The right drive wheel of a 4 kg robot hangs on a swing arm that also houses its gears. This is the arm's main half; a plate closes it on the outboard side. Positions are (y to the rear, z above the floor), depths from the motor's face, in mm.

- Motor inboard at (-52, 46): boss 6.4, two M3 threads 17 apart.
- Gears on 2 x 11 pins at (-37.2, 43.7) and (-22.2, 31.7), tip radii 12.4 and 16.0. The axle's gear is at (0, 35), tip radius 18.2. All lie 2.9 to 10.1 outboard.
- Axle bush: 8 outside, 8 long, flange 10 x 0.8. The wheel's middle is 11.5 inboard and carries up to 40 N.
- The arm swings on a 5 mm pin at (-60, 28). A wall stands 24.3 inboard.
- A spring hooks on at (-54, 65), 9.2 outboard, and pulls 15 N rearward.
- At the top of its travel the arm bears on a pad over the axle, at z 55.8.
- Hair and grit.

PC-ABS suits an arm that takes shocks and must hold gear centres. It is moulded as a cup 11.2 mm deep with 1.8 mm walls, parted at its open rim, so all pin and bush seats come from one tool and stay true to each other. The outline wraps the gears with at least 0.6 mm of air, and over the axle it meets the pad.

The pins press into six-sided holes, 1.91 mm across flats. The steel crushes the flats and spares the boss. The axle's boss reaches 5.4 mm toward the wheel to shorten the overhang. Its bore ends in a parallel land, so the bush sits straight without reaming.

A tube runs 24 mm inboard along the pivot pin. Its bore is 5.15 mm at the far end and widens outward with the draft, so the closing plate must guide the pin's other end.

The spring hooks round a fin 4 mm thick. At its root it bears about 15 x 5 / 20 = 4 MPa. Three bosses take the plate's screws.

CAD program (CadQuery, mm):

```python
"""Right wheel case. x runs to the rear, y up from the floor, and z = 0 is the motor's face.
It is drawn as the left case, with outboard at +z, and mirrored at the end, which puts outboard at -z."""

import itertools
import math
import cadquery as cq

THIN = 1.8  # gear cases and small housings
DRAFT = 0.6
SIDES = (1, -1)  # left, right
SMALL_PILOT = 1.75
SMALL_BOSS = 4.6
BLOCK_X = 107.2  # face of the wall inboard of the arm, from the robot's middle, as is CASE_X
FINE_PINION, FIRST_WHEEL = (12, 0.5, 0.3), (48, 0.5, -0.3)
MIDDLE_PINION, SECOND_WHEEL = (12, 0.6, 0.3), (52, 0.6, -0.3)
COARSE_PINION, AXLE_WHEEL = (12, 0.8, 0.3), (44, 0.8, -0.3)
CASE_DEPTH = 13
CASE_SEAM = 11.2
GEAR_LOW = 2.9
CASE_BOSS_Z = 9
PIN_D = 2
PIN_L = 11
MOTOR_370 = (24.4, 30.8, 6.4, 17, 3, 2)
BUSH_SQUEEZE = 0.005


def toward(point, distance, angle):
    return point[0] + distance * math.cos(math.radians(angle)), point[1] + distance * math.sin(math.radians(angle))


def bearing(a, b):
    return math.degrees(math.atan2(b[1] - a[1], b[0] - a[0]))


def apex(a, from_a, b, from_b, side):
    """The point at these distances from a and b, left (1) or right (-1) of the line from a to b."""
    span = math.dist(a, b)
    return toward(a, from_a, bearing(a, b) + side * math.degrees(math.acos((from_a**2 + span**2 - from_b**2) / (2 * from_a * span))))


def centres(*gears):
    return sum(module * (teeth / 2 + shift) for teeth, module, shift in gears)


WHEEL_R = 35
CASE_X = 131.5
AXLE, PIVOT, WHEEL_MOTOR = (0, WHEEL_R), (-60, 28), (-52, 46)
WHEEL_FIRST = toward(WHEEL_MOTOR, centres(FINE_PINION, FIRST_WHEEL), -9)
WHEEL_SECOND = apex(WHEEL_FIRST, centres(MIDDLE_PINION, SECOND_WHEEL), AXLE, centres(COARSE_PINION, AXLE_WHEEL), -1)
WHEEL_CASE_SCREWS = [(-19, 52), (-49, 31), toward(WHEEL_MOTOR, 8.6, 171)]
PIVOT_D = 5
SPRING_X = 140.7
SPRING_Z = 65
SPRING_Y = (-54, 28)


def hexagon(plane, at, flats):
    """A hexagon of that width across its flats, with a corner toward +x."""
    corner = flats / 2 / math.cos(math.radians(30))
    return plane.polyline([toward(at, corner, 60 * k) for k in range(6)]).close()


def hull(plane, *circles):
    """A taut band round circles (centre, radius)."""
    outmost = [max(circles, key=lambda c: c[0][0] * math.cos(a) + c[0][1] * math.sin(a) + c[1]) for a in (k * math.pi / 360 for k in range(720))]
    ring = [c for c, _ in itertools.groupby(outmost)]
    ring = ring[:-1] if ring[0] == ring[-1] else ring
    pairs = list(zip(ring, ring[1:] + ring[:1]))
    normals = [bearing(a, b) - math.degrees(math.acos((ra - rb) / math.dist(a, b))) for (a, ra), (b, rb) in pairs]
    band = plane.moveTo(*toward(*pairs[0][0], normals[0]))
    for (_, second), leave, onward in zip(pairs, normals, normals[1:] + normals[:1]):
        middle = leave + (onward - leave) % 360 / 2
        band = band.lineTo(*toward(*second, leave)).threePointArc(toward(*second, middle), toward(*second, onward))
    return band.close()


def peg(at, diameter, root, tip, angle=DRAFT):
    """A drafted pin or blind hole, of that diameter at its root."""
    height = abs(tip - root)
    tip_radius = diameter / 2 - height * math.tan(math.radians(angle))
    return cq.Solid.makeCone(diameter / 2, tip_radius, height, cq.Vector(*at, root), cq.Vector(0, 0, math.copysign(1, tip - root)))


def boss(at, diameter, root, tip, angle=DRAFT):
    """A drafted boss, of that diameter at its tip."""
    return peg(at, diameter + 2 * math.tan(math.radians(angle)) * abs(tip - root), root, tip, angle)


def rod(at, diameter, z0, z1):
    return cq.Solid.makeCylinder(diameter / 2, abs(z1 - z0), cq.Vector(*at, min(z0, z1)), cq.Vector(0, 0, 1))


def lead_in(at, diameter, mouth, way):
    """The chamfer of a bore that runs that way along z."""
    return peg(at, diameter + 0.6, mouth, mouth + way * 0.5, 45)


def bush_seat(at, diameter, mouth, floor):
    """A bore with a lead-in and the least draft, which ends in a parallel land."""
    bore, way = diameter * (1 - BUSH_SQUEEZE), math.copysign(1, floor - mouth)
    return [lead_in(at, bore + 0.1, mouth, way), boss(at, bore, mouth, floor - way * 2), rod(at, bore, floor - way * 2, floor)]


def motor_screws(at, motor, turn):
    return [toward(at, s * motor[3] / 2, turn) for s in SIDES]


WHEEL_MOTOR_TURN = bearing(WHEEL_MOTOR, WHEEL_FIRST) + 90
PIVOT_TUBE = BLOCK_X + 0.3 - CASE_X


def seam():
    return cq.Workplane("XY", origin=(0, 0, CASE_SEAM))


def wheel_prism(grow, tip):
    """The case's outline, drawn from the seam to the level tip and narrowing on the way."""
    train = hull(seam(), (WHEEL_MOTOR, 14 + grow), (WHEEL_FIRST, 14.9 + grow), (WHEEL_SECOND, 18.6 + grow), (AXLE, 20.8 + grow))
    arm = hull(seam(), (PIVOT, 5 + grow), (WHEEL_CASE_SCREWS[1], 5.6 + grow), (WHEEL_MOTOR, 12 + grow))
    return train.extrude(tip - CASE_SEAM, taper=DRAFT).union(arm.extrude(tip - CASE_SEAM, taper=DRAFT))


def spring_fin():
    """The foot and the head of the fin overlap, and the notch for the spring lies between them."""
    y, z = SPRING_Y[0], SPRING_Z
    depth = 2 * (SPRING_X - CASE_X) - 2 * CASE_SEAM
    foot = (
        seam()
        .polyline([(y - 6, 55), (y + 1.5, 55), (y - 0.75, z - 0.25), (y - 2.55, z + 0.75), (y - 4.5, z - 1.5)])
        .close()
        .extrude(depth, taper=DRAFT)
    )
    head = (
        seam()
        .moveTo(y, z - 3.2 * 1.5 / 1.3)
        .lineTo(y, z + 3)
        .tangentArcPoint((y - 1, z + 4), relative=False)
        .lineTo(y - 3.5, z + 4)
        .tangentArcPoint((y - 4.5, z + 3), relative=False)
        .lineTo(y - 4.5, z + 1.5)
        .close()
        .extrude(depth, taper=DRAFT)
    )
    return foot.union(head)


def make_left_wheel_case():
    """A cup with the motor on its floor; each gear pin is shut in between it and the cover."""
    pins = [WHEEL_FIRST, WHEEL_SECOND]
    pin_floor = (CASE_DEPTH - PIN_L) / 2 - 0.05
    case = wheel_prism(0, 0)
    case = case.union(spring_fin())  # the spring hooks on this
    case = case.cut(wheel_prism(-THIN, THIN))

    for at in pins:
        case = case.union(rod(at, 5, 1, GEAR_LOW - 0.1))
    for at in WHEEL_CASE_SCREWS:
        case = case.union(boss(at, SMALL_BOSS, 1, CASE_BOSS_Z))

    for at in pins:
        # the pin crushes the six flats, which spares the boss
        case = case.cut(hexagon(cq.Workplane("XY", origin=(0, 0, pin_floor)), at, PIN_D - 0.09).extrude(GEAR_LOW - pin_floor))
        case = case.cut(lead_in(at, PIN_D - 0.1, GEAR_LOW - 0.1, -1))
    for at in WHEEL_CASE_SCREWS:
        case = case.cut(peg(at, SMALL_PILOT, CASE_BOSS_Z, 3))

    case = case.cut(rod(WHEEL_MOTOR, MOTOR_370[2] + 0.1, 0, THIN))
    for at in motor_screws(WHEEL_MOTOR, MOTOR_370, WHEEL_MOTOR_TURN):
        case = case.cut(rod(at, MOTOR_370[4] + 0.3, 0, THIN))

    for tube in (peg(PIVOT, 9, 1, PIVOT_TUBE), peg(PIVOT, 9, 1, CASE_BOSS_Z + 1.3), peg(AXLE, 11.6, 1, -5.4)):
        case = case.union(tube)
    for bore in (boss(PIVOT, PIVOT_D + 0.15, CASE_SEAM, PIVOT_TUBE), *bush_seat(AXLE, 8, THIN, -5.4)):
        case = case.cut(bore)
    return case


result = make_left_wheel_case().mirror("XY")
```
